Beside the rider's shoes, a trainer's cover has a round opening 333 mm across in which the crank turns. We want a disc that closes it, so that laces and fingers stay out, and that turns with the crank.

Heights are from the crank's outer face, outward positive. The cover's face is at 1 mm, and its edge round the opening is 3 mm deep. The crank is 8 mm thick, 52 mm wide and reaches 156 mm from the axis. At the axis its bolt head stands up to 9.3 mm. The pedal boss, 22 mm across, stands at a radius of 135 mm and ends at 15 mm; the disc mustn't stand beyond it. Two M6 holes in the crank, 100 mm to each side of the axis, are free for fixing; the screws get 12 mm washers.

Shoes will scuff it. 20,000 a year.

I make the disc 329 mm across, which leaves a 2 mm gap to the cover all round. Its skirt reaches 4 mm behind the crank's face, so it stands inside the whole depth of the cover's edge. It is a hollow ABS moulding with walls of about 2.7 mm, in a colour that goes right through, so scuffs show less.

A plain dome of this depth would have only 8.3 mm of room over the crank, and the bolt head needs 9.3 mm. So a raised band runs across the disc and gives 12.3 mm there. Its top ends level with the pedal boss, which passes through a 23 mm hole.

Two hollow pillars stand on the crank. Their 3 mm floors take the screws' clamping, so the thin face isn't bent, and their 12.4 mm recesses sink the washers and heads below the surface.

The model, in CadQuery:

```python
"""Crank disc. z = 0 is the skirt's edge, 4 mm behind the crank's outer face; z points outward."""

import cadquery as cq

CRANK_R = 135
CRANK_Y = 70
CRANK_T = 8
DISC_R = 164.5
DISC_Y = 74
DISC_SCREW = 100
BAND = [(-152, -24, 8), (0, -66, 500), (128, -82, 8), (180, 0, 135), (128, 82, 8), (0, 66, 500), (-152, 24, 8)]
Z = cq.Vector(0, 0, 1)
SIDES = (-1, 1)


def outline(corners, inset=0, z=0):
    """The closed line through convex corners (x, y, radius), listed anticlockwise, moved inward by inset."""
    points = [cq.Vector(x, y, 0) for x, y, _ in corners]
    wire = cq.Workplane("XY", origin=(0, 0, z))
    for k, (p, corner) in enumerate(zip(points, corners)):
        a = (p - points[k - 1]).normalized()
        b = (points[(k + 1) % len(points)] - p).normalized()
        inward = Z.cross(a + b)
        r = corner[2]
        centre = p + inward * (r / (1 + a.dot(b)))
        first, middle, last = [
            (centre - n * (r - inset)).toTuple()[:2] for n in (Z.cross(a), inward.normalized(), Z.cross(b))
        ]
        wire = wire.lineTo(*first) if k else wire.moveTo(*first)
        wire = wire.threePointArc(middle, last)
    return wire.close().val()


def drafted(corners, *levels):
    """A moulded body: the outline at each level (z, inset)."""
    return cq.Workplane(obj=cq.Solid.makeLoft([outline(corners, inset, z) for z, inset in levels], True))


def peg(p, *levels):
    """A round boss or hole at p = (x, y), with a diameter at each level (z, d)."""
    profile = [(0, levels[0][0]), *[(d / 2, z) for z, d in levels], (0, levels[-1][0])]
    return cq.Workplane("XZ").polyline(profile).close().revolve(360, (0, 0), (0, 1)).translate((*p, 0))


def disc_outside():
    body = peg((0, 0), (0, 2 * DISC_R), (6, 2 * DISC_R - 0.4), (15, 2 * DISC_R - 17))
    body = body.union(drafted(BAND, (14, -1), (19, 6)))
    for s in SIDES:
        body = body.cut(peg((s * DISC_SCREW, 0), (7, 12.4), (20, 12.9)))
    return body


room = peg((0, 0), (-1, 2 * DISC_R - 5.6), (5, 2 * DISC_R - 6), (12.3, 2 * DISC_R - 19.6))
room = room.union(drafted(BAND, (11.3, 0), (16.3, 7)))
for s in SIDES:
    room = room.cut(peg((s * DISC_SCREW, 0), (CRANK_Y + CRANK_T - DISC_Y, 17), (19, 17.6)))

crank_hole = cq.Workplane("XY", origin=(-CRANK_R, 0, 20)).circle(23 / 2).extrude(-10)
screw_holes = (
    cq.Workplane("XY", origin=(0, 0, 7))
    .pushPoints([(s * DISC_SCREW, 0) for s in SIDES])
    .circle(6.6 / 2)
    .extrude(-4)
)

result = disc_outside().cut(room).cut(crank_hole).cut(screw_holes)
```
